- A vacuum interrupter's moving stem is sealed by a bellows with folds only 0.12 mm thick. This part keeps metal vapour and droplets from the arc above off its upper end.
- Datum: a downward-facing shoulder on the stem, 31 mm across, above a 24 mm shank. The part lies against it and moves with it.
- The bellows, 43 mm outside and 32 mm inside, is joined airtight to the part's underside.
- A fixed shield tube surrounds the stem. Its lower end has a 64 mm opening, 10 mm below the datum with the contacts open.
- Closing lifts the stem by 8 mm, and contact wear adds up to 2 mm.
- Everything is joined in a vacuum furnace and then stays under vacuum for 25,000 operations.
- Quantity: 3,600 a year.

Vapour can reach the bellows only through the ring-shaped gap between this shield and the fixed tube's opening. A cup hung upside down on the stem narrows that gap: at 52 mm outside it leaves 6 mm all round.

The depth follows from the travel. The opening is 10 mm below the shoulder when open, 18 mm when closed, and 20 mm with worn contacts. A 20 mm cup therefore still reaches the opening in the worst position.

Inside, the 50 mm bore clears the bellows by 3.5 mm a side. The inner corner radius is 3 mm, which leaves 44 mm of floor flat for the 43 mm bellows; a 4 mm radius would lift its edge off the braze.

I draw it from 1 mm stainless 304L, which stands the furnace and gives off little gas. The hole is pierced to 24.1 mm, 0.05 mm a side on the stem for the filler.

CAD program (build123d, mm):

```python
"""Bellows shield, modelled the other way up from how it hangs: the face at z = 0 lies against the stem's shoulder, and +z points down the stem."""

from build123d import *

SHIELD_T = 1
BRAZE_GAP = 0.05
STEM_D = 24
BELLOWS_CUP_D = 52
BELLOWS_CUP_L = 20
BELLOWS_SHIELD = (BELLOWS_CUP_D, BELLOWS_CUP_L, SHIELD_T, STEM_D + 2 * BRAZE_GAP, 3)


def outline(plane, corners):
    """A polygon of corners (u, v) or (u, v, radius)."""
    with BuildSketch(plane) as sketch:
        with BuildLine():
            Polyline(*[corner[:2] for corner in corners], close=True)
        make_face()
        for u, v, *radius in corners:
            if radius:
                fillet(sketch.vertices().sort_by_distance((u, v, 0))[0], radius[0])
    return sketch.sketch


def profile(*corners):
    """Half the section of a round piece, as (r, z)."""
    return outline(Plane.XZ, corners)


def cup(d, depth, t, hole, radius):
    """Half the section of a drawn cup that stands on z = 0."""
    return profile((hole / 2, 0), (d / 2, 0, radius + t), (d / 2, depth), (d / 2 - t, depth), (d / 2 - t, t, radius), (hole / 2, t))


with BuildPart() as shield:
    revolve(cup(*BELLOWS_SHIELD), Axis.Z)

result = shield.part
```
